- Middle shaft of a two-stage belt drive that turns a robot's tool.
- Datum: its lower end, z = 0.
- Lower belt: 3GT, 9 wide, z = 1.5 to 10.5, on 20 teeth; pulls 175 N at peak.
- Large pulley: z = 11 to 26.5, bore Ø10 with a 3 mm keyway; brings 1.7 N m. Its belt pulls 55 N the opposite way at z = 20.
- Bearings 10 × 22 × 6 at z = 36.5 to 42.5 and 52.5 to 58.5, with loose sleeves filling the gaps.
- A Ø25 guide washer goes under the lower end and a Ø13 washer over the upper bearing; both have Ø5.3 holes. The upper one has to clamp the whole stack.
- Up to 1,200 rpm, reversing, indoor. 1,500 a year.

A separate 20-tooth pinion would be about 16 mm across its tooth roots. Over a 10 mm bore with a keyway, only about 1.5 mm would be left. So I make pinion and shaft one piece, in C45.

The pinion is 11 high and its shoulder locates the large pulley. From there a plain 10 js5 shaft carries pulley, sleeves and bearings. In a bearing's bore m5 would grip by 6 to 20 µm, which can use up the 2 to 13 µm of play in a normal bearing and make it run tight. About two thirds of the grip reaches the race, up to 13 µm, so even C3 play, 8 to 23 µm, could run out. js5 grips by 11 µm at most, which takes about 7.3 and leaves C3 play about 0.7 at worst. At its loosest it has 3 µm of slack, and there the clamped stack keeps the rings from creeping. I ask the designer who lists the bearings to order both as 6900 C3. Bending is worst at the lower bearing: 175 × 33.5 − 55 × 19.5 = 4.8 N m, or 49 MPa on 10 mm before belt preload, which is low for C45.

The shaft ends at z = 58, half a millimetre inside the upper bearing, so the washer presses on the bearing and not on the shaft. Both ends have an M5 thread, 10 deep. The key seat is 10 long and 1.8 deep.

It is turned and hobbed, the pinion's rim is turned to size, the seat is milled, the 10 mm length is ground, as js5 allows only 6 µm, and the shaft is blackened. The wheel may leave a radius of up to 0.3 at the pinion's shoulder, which the 0.5 chamfer in the large pulley's bore clears. The model below shows it at 0.3.

The part in build123d (millimetres):

```python
"""Countershaft."""

import math
from collections import namedtuple
from build123d import *

Holes = namedtuple("Holes", "d spots face depth kind")
PITCH = {3: 0.5, 4: 0.7, 5: 0.8, 6: 1.0, 8: 1.25}


def slope(degrees):
    return math.tan(math.radians(degrees))


LEAD_IN = 0.5
WHEEL_ROUND = 0.3  # the largest radius that the grinding wheel may leave at the pinion's shoulder
AXIS = [(0, 0)]
BELT_PITCH = 3
PITCH_LINE = 0.38
GROOVE_3GT = [(1.15, 0), (0.99, 0.06), (0.9, 0.22), (0.8, 0.59), (0.61, 0.93), (0.32, 1.11), (0, 1.17)]  # half width and depth along three arcs: land, flank, root
SECOND_TEETH = (20, 72)


def tip_radius(teeth):
    return teeth * BELT_PITCH / (2 * math.pi) - PITCH_LINE


def groove_mouth(teeth):
    """How far from a pulley's axis the mouth of a groove lies."""
    return math.sqrt(tip_radius(teeth) ** 2 - GROOVE_3GT[0][0] ** 2)


COUNTER_Z, PINION_HIGH, COUNTER_D, COUNTER_PULLEY, SPACER, KEY = 273.5, 11, 10, 15.5, (13.5, 10), (3, 10, 1.8)  # key DIN 6885: side, length, seat's depth
BEARING = (10, 22, 6)  # 6900 C3
BEARING_Z = [COUNTER_Z + PINION_HIGH + COUNTER_PULLEY + SPACER[1] + k * (BEARING[2] + SPACER[1]) for k in (0, 1)]
COUNTER_LONG = BEARING_Z[1] + BEARING[2] - 0.5 - COUNTER_Z
COUNTER_HOLES = [Holes(5, AXIS, 0, 10, "blind"), Holes(5, AXIS, COUNTER_LONG, -10, "blind")]
UP = (Align.CENTER, Align.CENTER, Align.MIN)
CUT = Mode.SUBTRACT


def post(d, z0, z1, spots=AXIS, mode=Mode.ADD, draft=0):
    """Round posts, d across at z0; with draft they narrow toward z1 (widen, if it is negative)."""
    far = d - 2 * abs(z1 - z0) * slope(draft)
    with Locations(*[(x, y, min(z0, z1)) for x, y in spots]):
        if draft:
            Cone(*((d / 2, far / 2) if z0 < z1 else (far / 2, d / 2)), abs(z1 - z0), align=UP, mode=mode)
        else:
            Cylinder(d / 2, abs(z1 - z0), align=UP, mode=mode)


def turn(profile, mode=Mode.ADD):
    """Revolves (radius, height) corners about Z."""
    revolve(Face(Wire.make_polygon([(r, 0, z) for r, z in profile])), Axis.Z, mode=mode)


def drill(*groups):
    for d, spots, face, depth, kind in groups:
        way = math.copysign(1, depth)
        if kind == "blind":
            post(d - PITCH[d], face, face + depth + 3 * PITCH[d] * way, spots, CUT)
        if kind == "reamed" and d in PITCH:
            post(d - 0.2, face, face + depth + way, spots, CUT)
        if kind == "seat":
            post(d + 2 * LEAD_IN, face, face + 2 * LEAD_IN * way, spots, CUT, draft=45)
        post(d, face, face + depth, spots, CUT)


KEY_Z = PINION_HIGH + COUNTER_PULLEY / 2


def belt_grooves(teeth, z0, z1):
    """Cuts the round grooves for a 3GT belt, with a groove on +x."""
    mouth = groove_mouth(teeth)
    side = [(mouth - deep, half, z0) for half, deep in GROOVE_3GT]
    points = side + [(x, -y, z) for x, y, z in side[-2::-1]]
    arcs = [Edge.make_three_point_arc(points[a], points[(a + b) // 2], points[b]) for a, b in ((0, 2), (2, 4), (4, 8), (8, 10), (10, 12))]
    groove = Face(Wire([*arcs, Edge.make_three_point_arc(points[-1], (mouth + 1, 0, z0), points[0])]))
    extrude([groove.rotate(Axis.Z, 360 * k / teeth) for k in range(teeth)], z1 - z0, dir=(0, 0, 1), mode=CUT)


def countershaft_profile():
    tip, r = tip_radius(SECOND_TEETH[0]), COUNTER_D / 2  # 10 js5
    return [(0, 0), (tip - LEAD_IN, 0), (tip, LEAD_IN), (tip, PINION_HIGH), (r, PINION_HIGH), (r, COUNTER_LONG - LEAD_IN), (r - LEAD_IN, COUNTER_LONG), (0, COUNTER_LONG)]


def key_shape(mode):
    with BuildSketch(Plane.YZ.offset(COUNTER_D / 2 - KEY[2]), mode=Mode.PRIVATE) as outline:
        with Locations((0, KEY_Z)):
            SlotOverall(KEY[1], KEY[0], rotation=90)
    extrude(outline.sketch, KEY[0], mode=mode)


with BuildPart() as shaft:
    turn(countershaft_profile())
    shoulder = shaft.edges().filter_by(GeomType.CIRCLE).filter_by_position(Axis.Z, PINION_HIGH - 0.1, PINION_HIGH + 0.1)
    fillet(shoulder.sort_by(SortBy.RADIUS)[0], WHEEL_ROUND)
    belt_grooves(SECOND_TEETH[0], 0, PINION_HIGH)
    key_shape(CUT)
    drill(*COUNTER_HOLES)

result = shaft.part
```
